Under a yacht's folding table, a bent steel strut swings on its two out-turned ends. Each end needs a bearing on the table's underside. The rod is 11.112 in diameter, and its axis lies 10 below the wood. The straight end is 16 long, from the bend to the tip, and points outward. The legs tend to spring apart, so the bearing should also stop the tip.

The strut folds through 133° by hand, a few times a day. With the table fully loaded, each end pushes 390 N up into the wood and 365 N along it, square to the rod. The wood is teak, 15 thick; the screws are 3.5 mm countersunk wood screws with 7 mm heads, and may enter it up to 12. Salt water and sand get in, and nobody will grease it. 400 a year.

An ungreased, wet bearing for a stainless rod suits acetal. The pressure is low: 535 N over 11.1 × 16 mm is 3 MPa. At 400 a year I mill it from bar.

The rod enters an 11.5 mm bore, open on the inner side only. The bore is 16.5 deep in a block 20 wide, so 3.5 of plastic closes the outer end and keeps the legs from spreading. Round the bore the hump has a radius of 10, which leaves 4.25 of wall and puts the rod's axis 10 below the wood.

The upward push goes straight into the table. The 365 N along it is the screws' main load, about 180 N each. They stand 40 apart in a base 54 long and 5 thick, in line with that push and either side of the hump. Countersinks keep their heads flush, so that no hand or knee catches on them, and a 4.5 mm fillet joins hump and base.

The model, in OpenSCAD:

```openscad
// Saddle. Drawn upside down: the face against the wood is z = 0, and +z points
// down from the table. The strut's end comes in from -x, and the bore's floor
// keeps its legs from spreading.

$fn = 96;

SCREW_HOLE = 3.8;
SCREW_SINK = 7;
STRUT_DROP = 10;
STRUT_HOLE = 11.5;
SADDLE_W = 20;
SADDLE_L = 54;
SADDLE_T = 5;
SADDLE_PITCH = 40;
SADDLE_BORE = 16.5;
FILLET = 4.5;

eps = 0.01;

module saddle_side() {
    // Rounds only the inner corners, where the boss meets the flange.
    offset(r = -FILLET) offset(delta = FILLET) {
        translate([-SADDLE_L / 2, 0]) square([SADDLE_L, SADDLE_T]);
        translate([-STRUT_DROP, 0]) square([2 * STRUT_DROP, STRUT_DROP]);
        translate([0, STRUT_DROP]) circle(r = STRUT_DROP);
    }
}

module strut_bore() {
    translate([-SADDLE_W / 2 - eps, 0, STRUT_DROP])
        rotate([0, 90, 0])
            cylinder(d = STRUT_HOLE, h = SADDLE_BORE + eps);
}

// Countersunk at 90 degrees from z = SADDLE_T.
module screw_hole() {
    translate([0, 0, -eps])
        cylinder(d = SCREW_HOLE, h = SADDLE_T + 2 * eps);
    translate([0, 0, SADDLE_T - SCREW_SINK / 2])
        cylinder(r1 = 0, r2 = SCREW_SINK / 2 + eps, h = SCREW_SINK / 2 + eps);
}

difference() {
    rotate([90, 0, 90])
        linear_extrude(height = SADDLE_W, center = true)
            saddle_side();
    strut_bore();
    for (k = [-1, 1])
        translate([0, k * SADDLE_PITCH / 2, 0])
            screw_hole();
}
```
